In the cap of an air cylinder sits a small adjusting needle that must never be screwed right out under pressure. This part keeps it in. It goes into an 8 mm seat in die-cast aluminium, whose floor lies 1.6 below the cap's top. The needle's 5 mm head has to slide and turn through it, while the 6.3 collar below the head must stop against its underside.

The needle's own thread carries the air's push, so the load is only a fitter turning a 2.5 mm key too far. It is fixed from above, for good, and may not stand proud. We need 40,000 a year.

A plain ring is enough, because the needle's thread carries the air. I turn it from 303 stainless, which is harder than the aluminium round it and doesn't rust, and part it off in the same chucking.

The outside is 7.95, a slip fit in the seat. The 5.2 bore clears the head by 0.1 a side and leaves a ledge 0.55 wide for the collar. At 1.3 thick it ends 0.3 below the cap's top.

The upper outer edge has a 0.6 chamfer. A punch sinks the seat's rim by 0.3 and drives the aluminium over that chamfer, which locks the ring without a thread, glue or a second part.

The model, in build123d:

```python
"""Needle bush. Keeps the needle captive: the collar stops against its underside. The cap's thread takes the closing force and the air's push.
z runs up from the underside, which lies on the seat's floor, 1.6 below the cap's top."""

from build123d import *

PLAY = 0.05  # off the shaft, in running and slip fits
NEEDLE_BUSH_D, NEEDLE_BUSH_BORE, NEEDLE_BUSH_L, NEEDLE_BUSH_CHAMFER = 8, 5.2, 1.3, 0.6  # a slip fit in its seat


def section(*points):
    """Half the section of a round piece, from (diameter, z) points."""
    with BuildSketch(Plane.XZ) as half:
        with BuildLine():
            Polyline([(d / 2, z) for d, z in points], close=True)
        make_face()
    return half.sketch


def band(inner, outer, z, length):
    """Half the section of a ring or groove."""
    return section((inner, z), (outer, z), (outer, z + length), (inner, z + length))


with BuildPart() as bush:
    revolve(band(NEEDLE_BUSH_BORE, NEEDLE_BUSH_D - PLAY, 0, NEEDLE_BUSH_L), Axis.Z)
    chamfer(faces().sort_by(Axis.Z)[-1].outer_wire().edges(), NEEDLE_BUSH_CHAMFER)

result = bush.part
```
